- Upper arm of a wheel's suspension on an 8.5 kg robot. It guides the top of the wheel carrier.
- Datum: hinge axis along y, x outward to the ball, z up.
- Hinge: a 4 mm pin through a fixed lug that fills y = ±25.2 and reaches 4.6 mm outward. Retaining clips sit at y = ±32.2.
- Outer end: a steel ball, its middle at x = 104.5. Its M5 stud is 12 mm long and points 5° downward going outward. The stud's collar seats 11 mm inboard of the ball's middle.
- Two dampers, up to 16 mm across, cross the arm at y = ±16.5. Over the stroke they sweep x = 28 to 52.
- Swing: about 16° each way.
- Load: 160 N along the arm, either way. The springs act on another arm.
- Outdoors, with grit and knocks. 160 a year.

The dampers stand exactly where a simple central arm would run, so I make a frame round them. The window is 51 mm wide, which leaves about 1 mm beside each damper, and it narrows toward the ball only beyond x = 45.

Each leg is 6.4 mm deep and at least 5.6 mm wide. Where it slants, it carries half of the 160 N about 20 mm sideways, and nothing ties the legs at that bend, so they are bent as well as pushed. Shared between the slant's two ends, 80 N × 20 mm puts 800 N·mm on each, or 24 MPa on 5.6 by 6.4 mm; the push along the leg adds 2 MPa. Printed PA12 breaks at about 48 MPa, so the legs hold with a factor of 1.8, and bending sets their width. A 6 mm crossbar near the hinge ties the legs together. Inside it the arm is cut back to x = 9, so the fixed lug stays clear through the swing.

At 160 a year I print it from nylon powder and paint it. A stud would soon strip a thread in nylon, so an 11 mm boss, set at the stud's 5°, takes a brass M5 insert 12 mm long. The hinge holes are 4.25 mm, free on the pin.

The part in CadQuery (millimetres):

```python
"""Upper wishbone. Both dampers pass through its window."""

import math
import cadquery as cq

TRACK = 335
CAMBER = 3
AXLE_Z = 73.9
SCRUB = 31
BALL_SPAN = 43
UPPER_PIVOT = (32, 79)
STUD_OUT, STUD_BOSS, STUD_BOSS_D = 11, 20, 11  # how far a pivot ball stands out of its wishbone; length and diameter of the boss
UPPER_LUG = 25.2
ARM_HALF = 32
PIN_D = 4
INSERTS = {5: (6, 12)}  # by thread: the hole, which the insert is drawn to fill, and the length; its larger knurl melts into the wall
X, Y = cq.Vector(1, 0, 0), cq.Vector(0, 1, 0)
HUB_OUT = cq.Vector(math.cos(math.radians(CAMBER)), 0, math.sin(math.radians(CAMBER)))
HUB_UP = HUB_OUT.cross(Y)
KINGPIN = cq.Vector(TRACK / 2, 0, AXLE_Z) - HUB_OUT * SCRUB
UPPER_BALL = KINGPIN + HUB_UP * (BALL_SPAN / 2)
UPPER_HINGE = cq.Vector(UPPER_PIVOT[0], 0, UPPER_PIVOT[1])
UPPER_WAY = (UPPER_BALL - UPPER_HINGE).normalized()
UPPER_L = (UPPER_BALL - UPPER_HINGE).Length
UPPER_STUD = cq.Vector(HUB_OUT.dot(UPPER_WAY), 0, HUB_OUT.dot(UPPER_WAY.cross(Y)))  # studs lie in line with the knuckle's sockets
UPPER_MOUTH = X * UPPER_L - UPPER_STUD * STUD_OUT
UPPER_TIP = round(UPPER_L - STUD_OUT - 1)


def prism(points, low, high):
    """A plate symmetric about the x axis, from the (x, y) corners of one side; a third number rounds that corner."""
    half = [p[:2] for p in points]
    body = (
        cq.Workplane("XY", origin=(0, 0, low))
        .polyline(half + [(x, -y) for x, y in reversed(half)])
        .close()
        .extrude(high - low)
    )
    for x, _, radius in (p for p in points if len(p) > 2):
        body = body.edges("|Z").filter(lambda e: abs(e.Center().x - x) < 0.01).fillet(radius)
    return body


under, over, inner = -3.2, 3.2, UPPER_LUG + 0.3
stud = cq.Plane(origin=UPPER_MOUTH, xDir=Y, normal=UPPER_STUD * -1)

plate = prism([(0, -ARM_HALF), (50, -ARM_HALF, 22), (UPPER_TIP - 9, -4.5, 8), (UPPER_TIP, -3.5)], under, over)
hinge = cq.Workplane("XZ").circle(8.6 / 2).extrude(ARM_HALF, both=True)
boss = cq.Workplane(stud).circle(STUD_BOSS_D / 2).extrude(STUD_BOSS)

lug_gap = prism([(-8, -inner, 2), (9, -inner, 2)], -8, 8)
window = prism([(15, -inner, 3), (49, -inner, 10), (71, -7, 4)], -8, 8)
pin_hole = cq.Workplane("XZ").circle((PIN_D + 0.25) / 2).extrude(ARM_HALF, both=True)

# For a heat-set insert, with room beyond it for the screw's tip.
size = 5
d, length = INSERTS[size]
insert_hole = cq.Workplane(stud).circle(d / 2).extrude(length)
screw_hole = cq.Workplane(stud).circle((size + 0.3) / 2).extrude(length + 3)

result = (
    plate.union(hinge)
    .union(boss)
    .cut(lug_gap)
    .cut(window)
    .cut(pin_hole)
    .cut(insert_hole)
    .cut(screw_hole)
)
```
